This closes the tail of a quadcopter and carries what lives there. Datum: deck top z = 0, centre line x = 0, y aft from the rear standoffs.

- Standoffs at (±13, 0), 5 across, 20 high; their top 1.8 mm is taken. The top plate ends at y = 4.4, z = 22.
- Deck 3 thick, to y = 45.5, with holes for 2.2 x 8 tapping screws at (±15, 41.75).
- XT60 socket, 15.6 x 8.2, facing aft, centre at z = 4.2; flange screws 22 apart. A 15 x 18 x 6.8 filter sits ahead of it. Unplugging pulls with tens of newtons.
- Two RP-SMA sockets (6.35 thread) for 110 mm antennas, leaning at least 25 degrees apart.
- Satellite receiver 18 x 18, 4 thick at its edges, facing the sky, fitted without tools.

Propellers pass 29 mm from the centre line. Crashes happen; -10 to 40 C. 3,000 a year.

One TPU moulding holds all four units and gives in a crash. It is a hood, open below and to the front, so it drops over the socket and filter already on the deck.

The unplugging pull decides the back. The wall is 4.5 mm thick and the socket's flange lies inside it, so the pull presses plastic instead of drawing screws. Two tapping screws from below hold that wall to the deck, and two sleeves 18.2 mm high grip the standoffs.

The antenna sockets stand in 2.5 mm roof faces tilted 15.5 degrees each way, 31 degrees apart. The receiver snaps up under the sloping hood between two ribs with 0.7 mm barbs. The slope falls toward the open front, so a 14 mm wide lip there keeps it from sliding out.

At 18.2 mm to each side, the body stays well inside the propellers.

The model, in CadQuery:

```python
"""Tail mount, in the whole craft's coordinates: the deck's top is at z = 16.5 and the rear standoffs are at y = 77."""

import math
import cadquery as cq

DRAFT, SHUT_OFF = 1, 3  # degrees on the moulded pieces
M25_CLEAR = 2.7
TAPPING_PILOT = 1.7
ARM_Z, ARM_T, PLATE_T, TOP_T, BAY = 7.5, 6, 3, 2, 20
CLAMP_Z = ARM_Z + ARM_T
DECK_Z = CLAMP_Z + PLATE_T
TOP_Z = DECK_Z + BAY
ROOF_Z = TOP_Z + TOP_T
REAR_POST = (13, 77)
POST_D = 5
TOP_END = 81.4
LUG_T = 1.8
TAIL_X, TAIL_T, TAIL_SIDE_T, TAIL_Y, RIDGE_Y, HOUSE_END, TAIL_END, TAIL_BACK_T = 18.2, 2, 3, TOP_END + 0.5, 102, 104, 121, 4.5
ROOF_SLOPE, HOOD_X, HOOD_STEP, EAVE_X, SLEEVE_D = 17.5, 10, 1.5, 16.8, 8
HOOD_GROOVES, GROOVE_PITCH, GROOVE_W, GROOVE_DEEP, GROOVE_START = 7, 2.2, 1, 0.4, 5
TAIL_SCREW, TAIL_PILOT = (15, TAIL_END - TAIL_BACK_T / 2), 6  # from below into the back wall
SOCKET, ANTENNA_LEAN, SOCKET_DECK_T, SMA_HOLE = (8.9, 110, 31.5), 15.5, 2.5, 6.5  # RP-SMA bulkhead sockets
GPS_W = 18
GPS_EDGE_T = 4
GPS_BARB = 0.7
GPS_SEAT, GPS_LIP_W, GPS_LIP_H, GPS_LIP_R = 10, 14, 2, 0.5  # the receiver's middle along the hood, and the lip that holds it snug against the rear wall
XT60_W = 15.6
XT60_H = 8.2
XT60_SCREWS = 22
XT60_Z = DECK_Z + XT60_H / 2 + 0.1
TRAY_WALL = 1.4
TRAY_PLAY = 0.3


def tan(degrees):
    return math.tan(math.radians(degrees))


def both_sides(half):
    """An outline or a list of holes of the left side, and its mirror image."""
    return [*half, *[(-x, y) for x, y in reversed(half)]]


SLOPE = math.radians(ROOF_SLOPE)
HOOD = cq.Plane(origin=(0, TAIL_Y, ROOF_Z), xDir=(1, 0, 0), normal=(0, -math.sin(SLOPE), math.cos(SLOPE)))


def across_hood(along, up=0):
    """A workplane square to the hood's length, with y away from the roof."""
    return cq.Workplane(cq.Plane(origin=HOOD.toWorldCoords((0, along, up)), xDir=(1, 0, 0), normal=HOOD.yDir * -1))


def house_side(inset):
    """The house's outline from the side, over the tail's full width."""
    low = DECK_Z - inset
    front, back = TAIL_Y - inset, HOUSE_END - inset
    side = [(front, low), (back + 30 * tan(DRAFT), low), (back, low + 30), (front + 30 * tan(SHUT_OFF), low + 30)]
    return cq.Workplane("YZ").polyline(side).close().extrude(TAIL_X, both=True)


def tail_block(inset):
    """The tail's outer body, or with inset the room inside it, which is open below and to the front."""
    low, lean = DECK_Z - inset, tan(DRAFT)
    x = TAIL_X - bool(inset) * TAIL_SIDE_T
    gable = SOCKET[2] + SOCKET[0] * tan(ANTENNA_LEAN) - bool(inset) * SOCKET_DECK_T / math.cos(math.radians(ANTENNA_LEAN))
    back = TAIL_END - bool(inset) * TAIL_BACK_T

    if inset:
        eave = [(x, low), (x - 30 * lean, low + 30)]
    else:
        eave = [(x, low), (x - 22 * lean, low + 22), (EAVE_X, low + 24), (EAVE_X - 0.2, low + 30)]
    under_roof = cq.Workplane(HOOD).workplane(offset=-HOOD_STEP - inset).rect(100, 100).extrude(-60)
    house = (
        house_side(inset)
        .intersect(cq.Workplane("XZ").polyline(both_sides(eave)).close().extrude(-TAIL_END))
        .intersect(under_roof)
    )

    end = [(x, low), (x - 22 * lean, low + 22)]
    shoulder = gable - 30 * tan(ANTENNA_LEAN)
    deck = (
        cq.Workplane("XZ", origin=(0, RIDGE_Y - 3, 0))
        .polyline(both_sides(end)).close()
        .extrude(RIDGE_Y - 3 - back)
        .intersect(
            cq.Workplane("XZ")
            .polyline([(30, 0), (30, shoulder), (0, gable), (-30, shoulder), (-30, 0)]).close()
            .extrude(-130)
        )
    )
    if inset:
        drafted = [(0, low), (back, low), (back - 30 * lean, low + 30), (0, low + 30)]
        deck = deck.intersect(cq.Workplane("YZ").polyline(drafted).close().extrude(30, both=True))
    return house.union(deck)


def make_hood():
    hood = (
        across_hood(0)
        .polyline(both_sides([(HOOD_X + HOOD_STEP + 0.5, -HOOD_STEP - 0.5), (HOOD_X, 0)])).close()
        .extrude(-30)
    )
    for k in range(HOOD_GROOVES):
        x = (k - (HOOD_GROOVES - 1) / 2) * GROOVE_PITCH
        groove = [(x - GROOVE_W / 2, 0), (x - GROOVE_W / 4, -GROOVE_DEEP), (x + GROOVE_W / 4, -GROOVE_DEEP), (x + GROOVE_W / 2, 0)]
        hood = hood.cut(across_hood(GROOVE_START).polyline(groove).close().extrude(-30))
    return hood.intersect(house_side(0))


def battery_socket_way():
    deep = TAIL_BACK_T + 0.4
    width, height = XT60_W + 0.6, XT60_H + 4.6
    narrowing = 2 * deep * tan(DRAFT)
    way = (
        cq.Workplane("XZ", origin=(0, TAIL_END, XT60_Z - 2))
        .rect(width, height)
        .workplane(offset=deep)
        .rect(width - narrowing, height - narrowing)
        .loft()
    )
    screws = (
        cq.Workplane("XZ", origin=(0, TAIL_END, XT60_Z))
        .pushPoints(both_sides([(XT60_SCREWS / 2, 0)]))
        .circle(M25_CLEAR / 2)
        .extrude(deep)
    )
    return way.union(screws)


def make_tail_mount():
    """Carries the satellite receiver between two barbed ribs and behind a lip under its hood, the two antenna sockets and the battery socket."""
    post_x, post_y = REAR_POST
    tall = BAY - LUG_T
    ridge_z = ROOF_Z + (RIDGE_Y - TAIL_Y) * tan(ROOF_SLOPE)
    tail = (
        tail_block(0)
        .union(make_hood())
        .cut(tail_block(TAIL_T))
        .cut(cq.Workplane("XY", origin=(0, RIDGE_Y, ridge_z)).rect(60, 60).extrude(10))
    )

    # sleeves around the rear standoffs
    r = SLEEVE_D / 2
    corner = r - 0.5
    web = TAIL_X - TAIL_SIDE_T + 0.1
    left, right = post_x - r, post_x + r + 0.5
    front, back = post_y - r, TAIL_Y - 0.1
    sleeve = (
        cq.Workplane("XY", origin=(0, 0, DECK_Z))
        .moveTo(left + corner, front)
        .lineTo(right - corner, front)
        .tangentArcPoint((right, front + corner), relative=False)
        .lineTo(right, TAIL_Y + 3)
        .lineTo(web, TAIL_Y + 3)
        .lineTo(web, back)
        .lineTo(left + corner, back)
        .tangentArcPoint((left, back - corner), relative=False)
        .lineTo(left, front + corner)
        .tangentArcPoint((left + corner, front), relative=False)
        .close()
        .extrude(tall, taper=0.6)
    )
    post = (
        cq.Workplane("XY", origin=(post_x, post_y, DECK_Z))
        .circle(POST_D / 2 + tall * tan(0.6))
        .extrude(tall, taper=0.6)
    )
    tail = tail.union(sleeve).union(sleeve.mirror("YZ"))
    tail = tail.cut(post).cut(post.mirror("YZ"))

    # barbed ribs, with upright ends
    gps_z = -HOOD_STEP - TAIL_T
    x, y, z = (GPS_W + TRAY_PLAY) / 2, GPS_W / 2 - 3, -GPS_EDGE_T
    rib = [(x, 0.5), (x, z), (x - GPS_BARB, z), (x - GPS_BARB, z - 0.4), (x + 0.2, z - 1.8), (x + TRAY_WALL - 0.2, z - 1.8), (x + TRAY_WALL, 0.5)]
    rail = (
        across_hood(GPS_SEAT, gps_z)
        .polyline(rib).close()
        .extrude(GPS_W, both=True)
        .intersect(
            cq.Workplane("XY", origin=HOOD.toWorldCoords((0, GPS_SEAT, gps_z)).toTuple())
            .box(40, 2 * y * math.cos(SLOPE), 2 * GPS_W)
        )
    )
    tail = tail.union(rail).union(rail.mirror("YZ"))

    # lip in front of the receiver
    stop = HOOD.toWorldCoords((0, GPS_SEAT - GPS_W / 2, gps_z))
    front, back = lambda z: TAIL_Y + (z - DECK_Z) * tan(SHUT_OFF), lambda z: stop.y + (z - stop.z) * tan(DRAFT)
    low, high = stop.z - GPS_LIP_H, stop.z + TAIL_T / 2
    lip = (
        cq.Workplane("YZ")
        .polyline([(front(low), low), (back(low), low), (back(high), high), (front(high), high)]).close()
        .extrude(GPS_LIP_W / 2, both=True)
        .faces("<Z").edges(">Y").fillet(GPS_LIP_R)
    )
    tail = tail.union(lip)

    tail = tail.cut(
        cq.Workplane("XY", origin=(0, 0, DECK_Z))
        .pushPoints(both_sides([TAIL_SCREW]))
        .circle(TAPPING_PILOT / 2)
        .extrude(TAIL_PILOT)
    )
    lean = math.radians(ANTENNA_LEAN)
    for side in (1, -1):
        socket = cq.Plane(origin=(side * SOCKET[0], *SOCKET[1:]), xDir=(0, 1, 0), normal=(side * math.sin(lean), 0, math.cos(lean)))
        tail = tail.cut(cq.Workplane(socket).circle(SMA_HOLE / 2).extrude(SOCKET_DECK_T + 0.5, both=True))
    return tail.cut(battery_socket_way())


result = make_tail_mount()
```
